In a servo's folded gear train, this gear turns at up to 600 rpm on a fixed 1.5 mm pin that rises from a tower 6.4 mm across. With the tower's 3.6 mm top face as zero, the tower widens to its full diameter below −1.95; a 10-tooth glass-filled nylon pinion (module 0.3, +0.4 shift) 9 mm away drives the gear with 9 N between −5.25 and −2.7, and a 35-tooth glass-filled nylon wheel (module 0.4, −0.3 shift) on that same neighbouring axis takes 24 N between 1.75 and 4.15. A 7.4 mm pinion fills the neighbouring axis between those levels, another wheel turns below −5.25, a fixed face lies above at 4.25, and the bay's wall is 8 mm from the pin; all teeth are 20° and greased, and 200,000 gears are needed a year.

The driven teeth are well below the top of the tower and the driving teeth above it, so the gear has to reach over. I make it a hat: a 50-tooth wheel at the brim, a 9.2 mm crown with 1 mm walls, and a 10-tooth pinion on top. The hollow clears the tower by about 0.4 mm all round, and the crown leaves 0.7 mm to the neighbouring pinion.

The gear rides on the tower's top face and has 4.1 mm of bore above it, reamed to 1.52 mm. The brim hangs below that bore, so the 0.02 mm of play grows to about 0.06 mm at the wheel. I accept that in a fast mesh, where it counts little at the output.

Both neighbours are nylon, so this one is glass-filled PBT, which wears better against them than nylon on nylon. It is injection moulded, with the hollow and the wheel's teeth in the same half. The wheel's teeth sit 0.15 module low so that they can't bottom.

The model, in build123d:

```python
"""Second gear. Its origin is in the brim's underside, 4.85 mm below the tower's top face; +z is up.

FIRST_Z, SECOND_Z, THIRD_Z, OUTPUT_Z and TOWER_TOP count from the underside of the servo's case.
"""

from math import acos, cos, pi, radians, sin, tan
from build123d import *

DRAFT = 0.5
LEAD_IN, ROOT_R = 0.3, 0.4  # mouths of holes, and inside corners
RUN_PLAY = 0.02
STAGE_2 = 0.3, 10, 50, 0.4, 0.2
STAGE_3 = 0.4, 10, 35, 0.3, 0.1
PRESSURE_ANGLE = 20
PINION_ROOT, WHEEL_ROOT = 0.3, 0.55  # height of the round root, in modules
FAST_SINK = 0.15  # tips and roots of the wheel's teeth lie this much lower, in modules, so that no tooth bottoms
PIN_D = 1.5
GEAR_BORE = PIN_D + RUN_PLAY
THRUST_D = 2.8
END_PLAY = 0.05
FIRST_FACE, SECOND_FACE, THIRD_FACE, OUTPUT_FACE, WHEEL_GAP = 1, 1.8, 2.4, 4, 0.4  # the wheels, and the air between them
FIRST_Z = 23.1
HAT_D = 9.2
HAT_WALL = 1
SECOND_Z = FIRST_Z + FIRST_FACE + WHEEL_GAP
THIRD_Z = OUTPUT_Z = SECOND_Z + SECOND_FACE + WHEEL_GAP
HAT_H = OUTPUT_Z + OUTPUT_FACE - SECOND_Z
SECOND_H = HAT_H + WHEEL_GAP + THIRD_FACE
TOWER_TOP = 29.35


def lean(height, angle=DRAFT):
    """What a drafted wall gives way over a height."""
    return height * tan(radians(angle))


def polar(r, angle):
    return r * cos(angle), r * sin(angle)


def level(z, x=0):
    """The horizontal plane at height z, with its origin at x."""
    return Plane((x, 0, z), x_dir=(1, 0, 0))


def side_view(*points, x=0):
    """An outline in the upright XZ plane, from (x, z) or (radius, z) points."""
    with BuildSketch(Plane.XZ.shift_origin((x, 0, 0))) as outline:
        Polygon(*points, align=None)
    return outline.sketch


def turned(*points, x=0, mode=Mode.ADD):
    """Revolves (radius, z) points about the upright axis at x."""
    return revolve(side_view(*points, x=x), Axis((x, 0, 0), (0, 0, 1)), mode=mode)


def bore(d, mouth, end, x=0, y=0, lead_in=LEAD_IN, draft=0):
    """Cuts a round hole from the height mouth to the height end, with a lead-in."""
    way, r = 1 if end > mouth else -1, d / 2
    section = side_view((0, mouth), (r + lead_in / 2, mouth), (r, mouth + way * lead_in), (r - lean(abs(end - mouth), draft), end), (0, end), x=x)
    revolve(section.moved(Location((0, y, 0))), Axis((x, y, 0), (0, 0, 1)), mode=Mode.SUBTRACT)


def teeth(module, count, shift, backlash, root, first, z, sink=0):
    """An involute spur gear's outline, with a tooth at the angle first."""
    alpha, pitch_r = radians(PRESSURE_ANGLE), module * count / 2
    base_r, tip_r, root_r = pitch_r * cos(alpha), pitch_r + module * (1 + shift - sink), pitch_r - module * (1.25 - shift + sink)
    at_base = (pi / 2 + 2 * shift * tan(alpha) - backlash) / count + tan(alpha) - alpha
    form_r = root_r + root * module  # the root is round below this
    start_r = max(base_r, form_r)
    radii = [start_r + (tip_r - start_r) * (k / 4) ** 1.5 for k in range(5)]
    flank = [(r, at_base - tan(acos(base_r / r)) + acos(base_r / r)) for r in radii]
    with BuildSketch(level(z)) as outline:
        with BuildLine():
            for k in range(count):
                middle, step, foot = radians(first) + 2 * pi * k / count, 2 * pi / count, flank[0][1]
                for side in (-1, 1):
                    Spline(*(polar(r, middle + side * half) for r, half in flank))
                    if form_r < base_r:
                        Line(polar(form_r, middle + side * foot), polar(base_r, middle + side * foot))
                ThreePointArc(*(polar(tip_r, middle + side * flank[-1][1]) for side in (-1, 0, 1)))
                ThreePointArc(polar(form_r, middle + foot), polar(root_r, middle + step / 2), polar(form_r, middle + step - foot))
        make_face()
    return outline.sketch


def pinion(stage, toward, z):
    """The stage's pinion, with a tooth toward its wheel."""
    module, count, _, shift, _ = stage
    return teeth(module, count, shift, 0, PINION_ROOT, toward, z)


def wheel(stage, toward, z, sink=0):
    """The stage's wheel, with a gap toward its pinion."""
    module, _, count, shift, backlash = stage
    return teeth(module, count, -shift, backlash, WHEEL_ROOT, toward + 180 / count, z, sink)


seat, ceiling = TOWER_TOP + END_PLAY - SECOND_Z, HAT_H - HAT_WALL
inner_r, give = HAT_D / 2 - HAT_WALL, lean(ceiling, 2 * DRAFT)
with BuildPart() as gear:
    extrude(wheel(STAGE_2, 0, 0, FAST_SINK), SECOND_FACE)
    turned((0, SECOND_FACE), (HAT_D / 2, SECOND_FACE), (HAT_D / 2 - give, HAT_H), (0, HAT_H))
    fillet(gear.edges().group_by(Axis.Z)[-1], 0.6)
    turned((0, 0), (inner_r, 0), (inner_r - give, ceiling - 0.3), (inner_r - give - 0.3, ceiling), (THRUST_D / 2 + ROOT_R, ceiling),
           (THRUST_D / 2, seat), (0, seat), mode=Mode.SUBTRACT)
    extrude(pinion(STAGE_3, 0, HAT_H), SECOND_H - HAT_H)
    bore(GEAR_BORE, seat, SECOND_H)

result = gear.part
```
